- First reduction in a toy cannon's gearbox: it turns the drive through a right angle, and a pawl on it stops run-back.
- Runs on a fixed 1.5 mm steel pin between two case walls, each 6.2 mm from the motor's axis, which crosses the pin's.
- Motor pinion, acetal: 10 teeth, module 0.5, shifted out 0.3 module. It lies 3.0 to 8.0 from the pin's centre. Ratio 2.6:1.
- Output: an acetal wheel of 30 teeth, module 0.5, shifted in 0.4 module, lies 4.05 to 6.05 to the left of the motor's axis, at 9.48 centres. Ratio 3.75:1.
- Pawl, acetal: 1.45 thick, 4.6 to 6.05 to the right.
- A cam on the gearbox's last shaft leaves a radius of 7.6 on the right, and the case's boss for the output wheel's pin leaves 7.55.
- Torque 7 mN m at most, about 3,200 rpm in use, greased.
- 200,000 a year.

Three jobs sit on one short pin, so I stack them in one moulding: ratchet and face gear to the right of the motor's axis, output pinion to the left. PA6 suits the acetal parts that it runs against.

The ratios give 26 face teeth and an 8-tooth pinion. The disc is 14.8 mm across and just passes the boss, by 0.15, and the cam. Between the gears the hub is 5.45 mm thick, which clears the end of the motor's pinion by about 0.3.

Face gears push themselves apart. Here the push leads toward the right wall, so the ratchet's end runs 0.03 mm from it, and the mesh can't open.

The small pinion carries the most: 7 mN m at 2 mm is 3.5 N on the 2 mm of tooth width that meets the wheel, about 10 MPa with a form factor of 0.35. It is shifted out by 0.4 module, which thickens the roots of so few teeth. The ratchet has six teeth. The bore is 1.6 mm.

The part in CadQuery (millimetres):

```python
"""Crown gear. Its pin lies along z, which runs to the left; the motor's axis crosses it at z = 0."""

from math import acos, cos, degrees, pi, radians, sin, sqrt, tan
import cadquery as cq

MODULE = 0.5
BACKLASH = 0.06
PINION_TEETH = 10
SHIFT = {8: 0.4, 10: 0.3}
CROWN_GAP, FACE_TOOTH = MODULE * (PINION_TEETH / 2 + SHIFT[PINION_TEETH]) + 0.05, 0.5  # from a pinion's axis to the pitch plane of its face gear, and the teeth above that: contact ratio 1.3
GEAR_PIN, PIN_PLAY = (1.5, 15), 0.1  # ISO 2338: the pins stand still, and the gears run on them in grease
CASE_X = 7.5
CASE_WALL = 1.3
CROWN_TEETH = 26
SMALL_TEETH = 8
RATCHET = [(2.6, -4), (3.3, 26), (3.9, 51), (3.9, 56)]  # radius and angle along one of six teeth


def lean(height, draft):
    return abs(height) * tan(radians(draft))


def polar(r, angle):
    return r * cos(radians(angle)), r * sin(radians(angle))


def spun(profile):
    """An outline (radius, height) revolved about z."""
    return cq.Workplane("XZ").polyline(profile).close().revolve(360, (0, 0, 0), (0, 1, 0))


def spur(teeth, shift, z0, z1):
    """Involute teeth of 20 degrees."""
    pitch = MODULE * teeth / 2
    base, root, tip = pitch * cos(radians(20)), pitch + MODULE * (shift - 1.25), pitch + MODULE * (shift + (0.78 if teeth < 12 else 1))

    def involute(r):
        return sqrt(max(r * r - base * base, 0)) / base - acos(min(base / r, 1))

    def half(r):
        return degrees((pi / 2 + 2 * shift * tan(radians(20)) - BACKLASH / MODULE) / teeth + involute(pitch) - involute(max(r, base)))

    foot = max(base, root)
    flank = foot + 0.45 * (tip - foot)
    outline = cq.Workplane("XY", origin=(0, 0, z0)).moveTo(*polar(root, -half(root)))
    for k in range(teeth):
        middle, following = k * 360 / teeth, (k + 1) * 360 / teeth
        if foot > root:
            outline = outline.lineTo(*polar(foot, middle - half(foot)))
        outline = (
            outline
            .threePointArc(polar(flank, middle - half(flank)), polar(tip, middle - half(tip)))
            .lineTo(*polar(tip, middle + half(tip)))
            .threePointArc(polar(flank, middle + half(flank)), polar(foot, middle + half(foot)))
        )
        if foot > root:
            outline = outline.lineTo(*polar(root, middle + half(root)))
        outline = outline.threePointArc(polar(root, (middle + following) / 2), polar(root, following - half(root)))
    return outline.close().extrude(z1 - z0)


def face_tooth(teeth, z):
    """A tooth that stands on a face, with its pitch plane at z."""
    r = MODULE * teeth / 2

    def tooth(w):
        return [(-w - 0.24, z - 0.65), (w + 0.24, z - 0.65), (w - 0.18, z + FACE_TOOTH), (-w + 0.18, z + FACE_TOOTH)]

    return (
        cq.Workplane("YZ", origin=(r - 0.45, 0, 0))
        .polyline(tooth(0.3)).close()
        .workplane(offset=1.3)
        .polyline(tooth(0.28)).close()
        .loft(ruled=True)
    )


ROOM_X = CASE_X - CASE_WALL
GEAR_X = ROOM_X - 0.15

back, wall = -CROWN_GAP - 0.62, 0.03 - ROOM_X
disc, hub = (MODULE * CROWN_TEETH + 1.8) / 2, 5.45 / 2
gear = spun([
    (0, back - 1.08), (disc, back - 1.08), (disc, back),
    (hub, back), (hub - lean(3.85 - back, 0.8), 3.85), (0, 3.85),
])

one = face_tooth(CROWN_TEETH, -CROWN_GAP)
for k in range(CROWN_TEETH):
    gear = gear.union(one.rotate((0, 0, 0), (0, 0, 1), (k + 0.5) * 360 / CROWN_TEETH))

gear = gear.union(spur(SMALL_TEETH, SHIFT[SMALL_TEETH], 3.85, GEAR_X))

# the ratchet bears on the case, so that the mesh can't open
ratchet = (
    cq.Workplane("XY", origin=(0, 0, back - 1.08))
    .polyline([polar(r, 60 * k + angle) for k in range(6) for r, angle in RATCHET]).close()
    .extrude(wall - back + 1.08)
)
gear = gear.union(ratchet)

bore = (GEAR_PIN[0] + PIN_PLAY) / 2
gear = gear.cut(spun([(0, wall), (bore + 0.2, wall), (bore, wall + 0.3), (bore, GEAR_X), (0, GEAR_X)]))

result = gear
```
